This section joins a survey drone's front and tail shells and carries its wings. Stations are in mm aft of the nose tip, heights above ground. It runs from station 320 (102 wide about height 57) to 526 (89 wide about 61.4); its outline is a superellipse of exponent 2.2, where 2 is a circle. The front shell's collar enters 10, lying 1 under the skin line, with a 4.4 slot each side; the tail shell needs a matching collar and has 4 wide keys. Carbon tubes cross at station 355, height 75.8 (10 diameter) and 428, height 74 (6 diameter). Wing roots meet it 54 out, stations 323 to 518, in a NACA four-digit section 11% thick with 3% camber at 40% of the chord, 1.5° nose up, its leading edge at height 73. Each has a pocket 12.6 wide, 7.3 high and 16.5 deep at station 386, floor at height 73, with an M3 screw from below 63 out. A 5 × 11 × 16 servo socket sits flush at station 408, height 75.5. Three 3 mm wires follow the belly. Each wing lifts 28 N at 336 out; landing puts 90 N upward, 45 N aft and 20 N sideways on the tail skid at station 858, height 0. Sixty a year.

Two joints, two wing roots and two spar crossings have to line up in one piece, and sixty a year rules out a mould. I sinter it on end from PA12 with a 0.8 mm skin.

Each spar gets a sleeve right through, with a bore 0.3 mm over the tube, so the wing moments meet in the carbon and not in the skin. Ring frames stand at both spars. Two more frames have a 12 × 5.5 mm eye for the wires.

A solid tab, 12 × 7 mm and 16 mm long, enters each wing's pocket and has a hole for an M3 insert. The servo socket sits in a walled recess beside it.

The rear collar is 1.5 mm thick and tapers over its last 2 mm to start the tail shell. Slots in it and keys at the front set the angles. The landing moment at the front seam is 90 × 538 + 45 × 57 = 51 N m upward and 20 × 538 = 11 N m sideways, together 52 N m, about 8 MPa in the plain skin. Built on end, the skin is pulled across its layers, where PA12 takes some 42 MPa.

CAD program (CadQuery, mm):

```python
"""Centre fuselage. x runs to the right, z is the height above ground, and y runs forward from the nose tip, so y = -station."""

import math
import cadquery as cq

WALL = 0.8  # skins, ribs and frames
BOND = 0.2  # epoxy line
SLIP = 0.3  # a bore over its spar or rod, and each side of a slide
LEAD_IN = 0.4  # chamfer at the mouth of a bore
EDGE = 0.9  # thickness of the trailing edges
M3_INSERT_HOLE = 4
HULL = [(0, 0, 57), (5, 12, 57), (15, 20, 57), (28, 26, 57), (53, 33, 57), (91, 39.5, 57), (142, 45, 57), (218, 49.5, 57),
        (300, 51, 57), (400, 50, 57.5), (528, 44.5, 61.5), (623, 37.5, 66.5), (718, 28.5, 72.5), (832, 16, 79)]
FULLNESS = 2.2  # of a section; 2 is a circle
FRONT_JOINT, REAR_JOINT = 320, 526  # seams that suit the build chamber
LAP, COLLAR_WALL, COLLAR_LEAD = 10, 1.5, (2, 0.7)  # length of a collar; wall of the two that are glued, and their taper
KEY_WIDTH = 4  # a key on each side clocks a glued collar
FRAME_DEPTH, LEAD_EYE = 4, (12, 5.5)  # a ring frame, and the eye on it that holds the motor's leads
STOCK = 130  # a frame before it is trimmed to the skin
CENTRE_FRAMES = (381, 484)
WING = [(40, 323, 522, 0.11), (207, 323, 470.5, 0.12), (404, 323, 456.5, 0.12), (708, 323, 431.5, 0.12)]
WING_Z, CAMBER, INCIDENCE = 73, 0.03, 1.5
ROOT_X = 54  # the wings come off here
ROOT_RIB = 1.2
MAIN_SPAR = (10, 355, 75.8)  # diameter, station, z
REAR_SPAR = (6, 428, 74)
TAB_STATION, TAB_WIDTH, TAB_Z, TAB_REACH = 386, 12, (73, 80), 16  # holds the wing on
WING_SCREW_X = 63
PLUG_STATION = 408
PLUG_Z = 75.5
WING_SOCKET = (11, 5, 16)
UP = cq.Vector(0, 0, 1)
OUT = cq.Vector(1, 0, 0)


def at(x, station, z):
    return cq.Vector(x, -station, z)


def middle(pair):
    return (pair[0] + pair[1]) / 2


def about(centre, width):
    return centre - width / 2, centre + width / 2


def grown(pair, by):
    return pair[0] - by, pair[1] + by


def on_line(a, b, value):
    """The second coordinate of the line from a to b where its first is value."""
    return a[1] + (b[1] - a[1]) * (value - a[0]) / (b[0] - a[0])


def block(xs, stations, zs):
    centre = at(middle(xs), middle(stations), middle(zs))
    return cq.Workplane("XY", origin=centre).box(abs(xs[1] - xs[0]), abs(stations[1] - stations[0]), abs(zs[1] - zs[0]))


def boss(d, start, way, length):
    return cq.Workplane(cq.Plane(start, normal=way)).circle(d / 2).extrude(length)


def bore(d, mouth, way, depth, lead=LEAD_IN):
    """A hole with a lead-in at its mouth."""
    across = cq.Plane(mouth, normal=way).xDir
    return (
        cq.Workplane(cq.Plane(mouth, across, across.cross(way)))
        .polyline([(0, 0), (d / 2 + lead, 0), (d / 2, lead), (d / 2, depth), (0, depth)])
        .close()
        .revolve(360, (0, 0, 0), (0, 1, 0))
    )


def interval(knots, x):
    """Index of the knot that begins the interval around x."""
    return min(max(sum(knot <= x for knot in knots) - 1, 0), len(knots) - 2)


def faired(knots, values, x):
    """A smooth curve through values."""
    def slope(k):
        i = min(max(k, 1), len(knots) - 2)
        before, after = knots[i] - knots[i - 1], knots[i + 1] - knots[i]
        p, q = (values[i] - values[i - 1]) / before, (values[i + 1] - values[i]) / after
        return 0 if p * q == 0 else p + (q - p) * (2 * knots[k] - knots[i] - knots[i - 1]) / (before + after)
    k = interval(knots, x)
    h = knots[k + 1] - knots[k]
    t = (x - knots[k]) / h
    return (1 + 2 * t) * (1 - t) ** 2 * values[k] + t * (1 - t) ** 2 * h * slope(k) + t * t * (3 - 2 * t) * values[k + 1] + t * t * (t - 1) * h * slope(k + 1)


def hull_size(station):
    """Half width and height of the centre line."""
    stations, halves, mids = zip(*HULL)
    return math.sqrt(faired(stations, [a * a for a in halves], station)), faired(stations, mids, station)


def reach(half, angle):
    """From a section's centre to its outline, at an angle from straight down."""
    t = math.radians(angle)
    return half / (abs(math.sin(t)) ** FULLNESS + abs(math.cos(t)) ** FULLNESS) ** (1 / FULLNESS)


def ring(half, mid, station):
    points = []
    for angle in range(0, 360, 15):
        r, t = reach(half, angle), math.radians(angle)
        points.append(at(r * math.sin(t), station, mid - r * math.cos(t)))
    return cq.Wire.assembleEdges([cq.Edge.makeSpline(points, periodic=True, parameters=list(range(len(points) + 1)))])


def hull_ring(station, inset=0.0):
    half, mid = hull_size(station)
    return ring(half - inset, mid, station)


def hull(start, end, inset=0.0):
    """The fuselage's body between two stations, inset under its skin."""
    steps = max(2, math.ceil((end - start) / 22))
    stations = [start + (end - start) * k / steps for k in range(steps + 1)]
    return cq.Workplane(obj=cq.Solid.makeLoft([hull_ring(s, inset) for s in stations]))


def frame(station, eye=False):
    """A ring frame; with an eye it holds the motor's leads."""
    half, mid = hull_size(station)
    front = station - WALL / 2
    web = (
        cq.Workplane("XZ", origin=at(0, front, mid))
        .rect(STOCK, STOCK)
        .newObject([ring(half - WALL - FRAME_DEPTH, mid, front)])
        .toPending()
        .extrude(WALL)
    )
    if eye:
        spot = at(0, front, mid - half + WALL + FRAME_DEPTH + LEAD_EYE[1] / 2)
        pad = cq.Workplane("XZ", origin=spot).rect(LEAD_EYE[0] + 4, LEAD_EYE[1] + 4).extrude(WALL).edges("|Y").fillet(3)
        slot = cq.Workplane("XZ", origin=spot).slot2D(*LEAD_EYE).extrude(WALL)
        web = web.union(pad).cut(slot)
    return web


def between(rows, span):
    k = interval([row[0] for row in rows], span)
    ends = [(row[0], row[1], row[2], row[3] * (row[2] - row[1])) for row in rows[k:k + 2]]
    return [on_line((ends[0][0], ends[0][i]), (ends[1][0], ends[1][i]), span) for i in (1, 2, 3)]


def wing_section(x):
    """Leading and trailing edge, thickness, camber, height and tilt."""
    lead, trail, thick = between(WING, x)
    tilt = math.tan(math.radians(INCIDENCE))
    return lead, trail, thick, CAMBER * (trail - lead), WING_Z - tilt * (lead - WING[0][1]), tilt


def camber_line(section, station):
    """Height of the mean line and half the thickness, of a NACA four-digit section."""
    lead, trail, thick, camber, z, tilt = section
    f = max((station - lead) / (trail - lead), 0)
    half = 5 * thick * (0.2969 * math.sqrt(f) - 0.126 * f - 0.3516 * f ** 2 + 0.2843 * f ** 3 - 0.1036 * f ** 4) + EDGE * f / 2
    rise = 1 - ((f - 0.4) / (0.4 if f < 0.4 else 0.6)) ** 2
    return z + camber * rise - tilt * (station - lead), half


def foil(span, section, inset=0.0):
    """The section's outline; inset, it is the hollow, which stops short of both edges."""
    lead, trail = section[:2]

    def point(u):
        station = lead + u * u * (trail - lead)
        z, half = camber_line(section, station)
        return at(span, station, z + math.copysign(half, u))

    def where(half, low, high):
        for _ in range(30):
            u = (low + high) / 2
            low, high = (u, high) if point(u).z - point(-u).z < 2 * half else (low, u)
        return u

    if not inset:
        points = [point(k / 10) for k in range(10, -11, -1)]
        return cq.Wire.assembleEdges([cq.Edge.makeSpline(points, parameters=list(range(21))), cq.Edge.makeLine(points[-1], points[0])])
    first, last = where(inset + 1.2, 0, 0.5), where(inset + 0.4, 1, 0.6)
    spots = [first + (last - first) * k / 8 for k in range(9)]
    upper, lower = ([point(u) + (point(u + 1e-4) - point(u - 1e-4)).normalized().cross(OUT) * -inset for u in us] for us in (spots[::-1], [-u for u in spots]))
    return cq.Wire.assembleEdges([cq.Edge.makeSpline(upper, parameters=list(range(9))), cq.Edge.makeLine(upper[-1], lower[0]),
                                  cq.Edge.makeSpline(lower, parameters=list(range(9))), cq.Edge.makeLine(lower[-1], upper[0])])


def glued_collar(joint):
    """It tapers at its end, to start the next shell."""
    rings = [(joint - 1, 0), (joint + LAP - COLLAR_LEAD[0], 0), (joint + LAP, COLLAR_LEAD[1])]
    return cq.Workplane(obj=cq.Solid.makeLoft([hull_ring(station, WALL + BOND + lead) for station, lead in rings], True))


def collar_keys(joint, by=0.0):
    """Two pointed keys inside the shell behind a joint; grown, they are the slots in its collar."""
    half, mid = hull_size(joint + LAP)
    tip, heel, edge = joint + 2 - by, joint + LAP + 2, KEY_WIDTH / 2 + by
    return (
        cq.Workplane("YZ", origin=(half - WALL - BOND - COLLAR_WALL - 5 * by, 0, mid))
        .polyline([(-tip, 1 - edge), (-tip, edge - 1), (-tip - 2, edge), (-heel, edge), (-heel, -edge), (-tip - 2, -edge)])
        .close()
        .extrude(10)
        .mirror("YZ", union=True)
    )


def socket_pocket(xs, by):
    return block(xs, about(PLUG_STATION, WING_SOCKET[0] + 2 * by), about(PLUG_Z, WING_SOCKET[1] + 2 * by))


def stubs(end, inset=0.0):
    """The wing's roots, from one side through to the other."""
    rows = [(-end, end), (-WING[0][0], WING[0][0]), (WING[0][0], WING[0][0]), (end, end)]
    return cq.Workplane(obj=cq.Solid.makeLoft([foil(x, wing_section(span), inset) for x, span in rows], True))


inside = collar_keys(FRONT_JOINT)
for station in CENTRE_FRAMES:
    inside = inside.union(frame(station, eye=True))
for d, station, z in (MAIN_SPAR, REAR_SPAR):
    inside = inside.union(frame(station))
    inside = inside.union(boss(d + SLIP + 2 * WALL, at(-ROOT_X, station, z), OUT, 2 * ROOT_X))
for side in (1, -1):
    inside = inside.union(block((side * (ROOT_X - 4), side * ROOT_X), about(TAB_STATION, TAB_WIDTH), grown(TAB_Z, 1)))
    inside = inside.union(socket_pocket((side * (ROOT_X - WING_SOCKET[2] - 1), side * ROOT_X), BOND + WALL))

room = (
    hull(FRONT_JOINT - 1, REAR_JOINT - 2, WALL)
    .union(hull(REAR_JOINT - 2.5, REAR_JOINT + LAP + 1, WALL + BOND + COLLAR_WALL))
    .union(stubs(ROOT_X - ROOT_RIB, WALL))
    .cut(inside)
)

tab = (
    cq.Workplane("YZ", origin=at(ROOT_X - 1, TAB_STATION, middle(TAB_Z)))
    .rect(TAB_WIDTH, TAB_Z[1] - TAB_Z[0])
    .extrude(TAB_REACH + 1)
    .faces(">X")
    .edges()
    .chamfer(1)
    .cut(boss(M3_INSERT_HOLE, at(WING_SCREW_X, TAB_STATION, TAB_Z[0]), UP, TAB_Z[1] - TAB_Z[0]))
    .mirror("YZ", union=True)
)

shell = (
    hull(FRONT_JOINT, REAR_JOINT)
    .union(stubs(ROOT_X))
    .union(glued_collar(REAR_JOINT))
    .cut(room)
    .cut(collar_keys(REAR_JOINT, BOND))
    .union(tab)
)
for side in (1, -1):
    for d, station, z in (MAIN_SPAR, REAR_SPAR):
        shell = shell.cut(bore(d + SLIP, at(side * ROOT_X, station, z), OUT * -side, ROOT_X))
    shell = shell.cut(socket_pocket((side * (ROOT_X - WING_SOCKET[2]), side * ROOT_X), BOND))
    shell = shell.cut(socket_pocket((side * (ROOT_X - WING_SOCKET[2] - 2), side * ROOT_X), -0.8))

result = shell
```
